Under the travelling carriage of a pipetting machine, one bracket must carry the moving end of a drag chain and a small junction board. Take x from the arm's centre line, y rearward from the carriage plate's front face and z down from its underside: the plate is 10 thick with M3 threads at x -40 and -14, y 5; the chain's end bracket has its top at z 103, x -96 to -66, with M3 holes at x -91 and -71, y 7.5; the board, 60 x 50, has its rear face at y 12.5 and M3 holes at x -46 and -11.5, z 50; and a flat-cable clamp sits at x 0, z 91, with holes 17 apart. Cables come from the chain toward +x and leave upward to the right of x -6, fixed walls stand at y -8 and y 24.5, with screw heads on the rear one out to y 22.3 at z 19, the chain pulls with up to 10 N along x, and 300 brackets are needed a year.

Two horizontal faces 103 mm apart, with a board between them, make a channel: a top flange under the carriage, an upright web, and a bottom flange on the chain's end. Laser-cut and folded 1.52 mm 5052 does this in one piece with two bends. The web's rear face is at y 20.5, 4 mm clear of the wall behind and 1.8 mm clear of the screw heads on it. The cable clamp's nuts and screw tips reach y 22.5, still 2 mm off the wall, and pass well below those heads.

The flanges are cut short where cables pass. The top one ends at x -6, so the arm's cables can rise beside it. The bottom one is only 30 long, so the chain's cables can turn up to the board. The web's upper left corner is cut off at a slant.

The sheet is too thin for good M3 threads, so 4.2 mm holes take clinched standoffs for the board and clinched nuts for the cable clamp. The chain pulls at its mid-height, z 113. Where the web meets the top flange it is 42 wide: 10 N x 113 mm over 1.52 x 42² / 6 = 447 mm³ is 2.5 MPa. The flange bears more. Its screws, 26 apart, take these 1130 N mm as 43 N up and 43 N down, 15 mm in front of the web: 43 N x 15 mm over 21 x 1.52² / 6 = 8.1 mm³, for half the flange's width, is 80 MPa. That is half of the 160 MPa at which 5052-H32 may begin to yield.

The part in CadQuery (millimetres):

```python
"""Chain hanger. x is the brief's; the carriage plate's front face is at y 332 and its underside at z -51, and z runs upward."""

import cadquery as cq

SHEET = 1.52
BEND_R = 1.6  # inside radius of all folds
ARM = cq.Vector(160, -23, 401)  # on the arm's centre line
FLAT_CLAMP_HOLES = 8.5
ARM_PLUGS = {"signal": (20, 20)}
CLINCH_D = 4.2
X_PLATE_Y = (332, 342)
X_PLATE_Z = (-51, 85)
X_CHAIN, X_CHAIN_R, X_CHAIN_Y, X_CHAIN_FLOOR = (25, 14), 38, 339.5, 154  # width, height
X_CHAIN_END = 94
X_BRACKET_L = 30
X_CHAIN_TOP = X_CHAIN_FLOOR + 2 * X_CHAIN_R + X_CHAIN[1]
CHAIN_TAB = (16, 2.8)
CHAIN_PLAY = 0.15
HANGER_RIGHT, HANGER_Y, HANGER_TOP_X, HANGER_CLAMP_Z = 15, 352.5, (-48, -6), -142  # it hangs under the carriage, with the chain's end and the arm board
ARM_BOARD_HOLES = [(-26, 0), (8.5, 0)]
ARM_BOARD_AT = (-20, -101)
HANGER_CLAMP_X = ARM_BOARD_AT[0] + ARM_PLUGS["signal"][0]
CLEARANCE = {3: 3.4, 4: 4.5, 5: 5.5, 6: 6.6}


def both(size):
    return -size, size


X_END_Z = X_CHAIN_TOP + CHAIN_PLAY - ARM.z
HANGER_BOTTOM, HANGER_FACE = X_END_Z + CHAIN_TAB[1], HANGER_Y - SHEET
HANGER_SCREWS = [(x, sum(X_PLATE_Y) / 2) for x in (HANGER_TOP_X[0] + 8, HANGER_TOP_X[1] - 8)]
X_BRACKET_SCREWS = [(X_CHAIN_END - ARM.x - u, X_CHAIN_Y) for u in (5, X_BRACKET_L - 5)]
HANGER_FLAT_SCREWS = [(HANGER_CLAMP_X + u, HANGER_CLAMP_Z) for u in both(FLAT_CLAMP_HOLES)]
ARM_BOARD_SCREWS = [(ARM_BOARD_AT[0] + u, ARM_BOARD_AT[1] + w) for u, w in ARM_BOARD_HOLES]

left, top, front = X_CHAIN_END - ARM.x - X_BRACKET_L, X_PLATE_Z[0], X_CHAIN_Y - X_CHAIN[0] / 2

# the folded sheet
hanger = (
    cq.Workplane("YZ", origin=(left, 0, 0))
    .polyline([
        (front, HANGER_BOTTOM),
        (HANGER_Y, HANGER_BOTTOM),
        (HANGER_Y, top),
        (X_PLATE_Y[0], top),
        (X_PLATE_Y[0], top - SHEET),
        (HANGER_FACE, top - SHEET),
        (HANGER_FACE, HANGER_BOTTOM + SHEET),
        (front, HANGER_BOTTOM + SHEET),
    ])
    .close()
    .extrude(HANGER_RIGHT - left)
    .edges("|X and >>Y[-2]").fillet(BEND_R)
    .edges("|X and >Y").fillet(BEND_R + SHEET)
)

# the sloping upper left corner
hanger = hanger.cut(
    cq.Workplane("XZ", origin=(0, front, 0))
    .polyline([(left, top), (left, HANGER_BOTTOM + 20), (HANGER_TOP_X[0], top - 12), (HANGER_TOP_X[0], top)])
    .close()
    .extrude(front - HANGER_Y)
)

for x, z in ((HANGER_TOP_X[1], top), (left + X_BRACKET_L, HANGER_BOTTOM)):  # the cables' ways to the board
    hanger = hanger.cut(
        cq.Workplane("XY")
        .box(HANGER_RIGHT + 10 - x, HANGER_Y - front, 12, centered=(False, False, True))
        .edges("|Y").fillet(1)
        .translate((x, front, z))
    )

# clinch holes in the wall
hanger = hanger.cut(
    cq.Workplane("XZ", origin=(0, HANGER_FACE, 0))
    .pushPoints(ARM_BOARD_SCREWS + HANGER_FLAT_SCREWS)
    .circle(CLINCH_D / 2)
    .extrude(-SHEET)
)

# screw holes in the two flanges
for points, z in ((HANGER_SCREWS, top - SHEET), (X_BRACKET_SCREWS, HANGER_BOTTOM)):
    hanger = hanger.cut(
        cq.Workplane("XY", origin=(0, 0, z))
        .pushPoints(points)
        .circle(CLEARANCE[3] / 2)
        .extrude(SHEET)
    )

result = hanger
```
